Design the post that a thumb nut runs on in a hand-tightened surgical clamp. It stands upright in a steel base plate 6 mm thick, in a 5.5 mm through hole with a 6 mm countersink at the top. The plate goes through a hardening furnace.

Heights are from the plate's underside. The nut has an M7 x 1 thread. Its lower end works at 14 mm with the clamp closed, about 2 mm lower at full force, and at 27 mm with the clamp open; it must still have a good hold there. An arm with a 7.5 mm slot swings around the post between plate and nut.

The nut pulls upward with up to 814 N. Gloved hands pass over the top end. The clamp is steam-sterilised at 132 °C, and blood must not get into the joint with the plate. The clamp must stay under 55 mm high. Quantity: 1,500 a year.

Turned from bar in stainless 420, the stud can be brazed into the plate and hardened with it in one furnace run. Its lower end is 5.45 mm, leaving 0.05 mm in the hole for nickel filler, which also seals the joint. A shoulder at 6 mm sets the height.

The pull is upward, so the braze carries it, not the shoulder: 814 N over about 98 mm² is 8 MPa. The 5.45 mm end itself sees 814 / 23.3 = 35 MPa.

Above the shoulder it is 7 mm for the M7 thread, which passes the arm's slot with 0.5 mm to spare. The top is at 40 mm, and full diameter reaches 37 mm, so an open nut at 27 mm still has 10 mm of thread. The last 3 mm are a dome that won't snag a glove.

The part in OpenSCAD (millimetres):

```openscad
// Stud.

$fn = 96;

BRAZE_GAP = 0.05;  // on the diameter; nickel filler seals it in the hardening furnace
PLATE_T = 6;
THREAD_D = 7;
STUD_TOP = 40;
DOME_H = 3;
SPIGOT_D = 5.5;

module stud_section() {
    r = THREAD_D / 2;
    spigot = (SPIGOT_D - BRAZE_GAP) / 2;
    dome_r = (r^2 + DOME_H^2) / (2 * DOME_H);
    dome_angle = asin(r / dome_r);
    steps = $fn / 4;

    polygon(concat(
        [
            [0, 0],
            [spigot, 0],
            [spigot, PLATE_T],
            [r, PLATE_T],
            [r, STUD_TOP - DOME_H]
        ],
        [
            for (i = [1 : steps])
                let (a = dome_angle * (1 - i / steps))
                [dome_r * sin(a), STUD_TOP - dome_r * (1 - cos(a))]
        ]
    ));
}

module stud() {
    rotate_extrude() stud_section();
}

stud();
```
